- Seals the bolted cover of a small water pump against 0.5 bar. Datum: the bore's centre.
- Cylinder flange: machined brass oval, 21.4 mm wide and 31 mm long. Its sides are arcs of 18.6 mm radius, its ends 7 mm radius. The bore is 12 mm.
- Cover: flat brass, 31 mm across, with an 11.96 mm spigot that passes into the bore.
- Two M4 screws on the long axis, 12 mm each side of the centre, tightened by hand.
- It may raise the cover by 1 mm at most.
- Fresh water at room temperature. Owners replace it when they open the pump.
- 300 a year, plus spares.

Two hand-tightened screws can't press a hard gasket evenly, but the pressure is low: 0.05 N/mm2 on the bore lifts the cover with under 6 N. Oiled card is soft enough to take up turning marks, cheap enough to replace at each opening, and can be cut without a die.

At 0.4 mm thick, it should settle to about 0.35 mm when clamped. The outline follows the flange, so its edge shows whether it is in place. The centre hole is 12 mm, level with the bore, and lets the spigot through without leaving card in the water. Screw holes of 4.1 mm fit closely round the M4 threads and locate the sheet. They leave 3.9 mm of card toward the bore, where the sealing is done, and 1.4 mm at the ends.

CAD program (FreeCAD, mm):

```python
"""Gasket."""

import FreeCAD as App
import Part
from FreeCAD import Vector

FLANGE = (10.7, 15.5, 7)
SCREW_Y = 12
BORE = 12
GASKET_T = 0.4
GASKET_HOLE = 4.1
PUMP_SCREWS = [(0, -SCREW_Y), (0, SCREW_Y)]


def oval(half_w, half_l, end_r):
    side_r = ((half_l - end_r) ** 2 + half_w ** 2 - end_r ** 2) / (2 * (half_w - end_r))
    # the side and end arcs meet at (+-x, +-y)
    x = (side_r - half_w) * end_r / (side_r - end_r)
    y = (half_l - end_r) * side_r / (side_r - end_r)
    arcs = [
        Part.Arc(Vector(x, -y, 0), Vector(half_w, 0, 0), Vector(x, y, 0)),
        Part.Arc(Vector(x, y, 0), Vector(0, half_l, 0), Vector(-x, y, 0)),
        Part.Arc(Vector(-x, y, 0), Vector(-half_w, 0, 0), Vector(-x, -y, 0)),
        Part.Arc(Vector(-x, -y, 0), Vector(0, -half_l, 0), Vector(x, -y, 0)),
    ]
    return Part.Face(Part.Wire([arc.toShape() for arc in arcs]))


gasket = oval(*FLANGE).extrude(Vector(0, 0, GASKET_T))
gasket = gasket.cut(Part.makeCylinder(BORE / 2, GASKET_T))
for x, y in PUMP_SCREWS:
    gasket = gasket.cut(Part.makeCylinder(GASKET_HOLE / 2, GASKET_T, Vector(x, y, 0)))

result = gasket
Part.show(result)
```
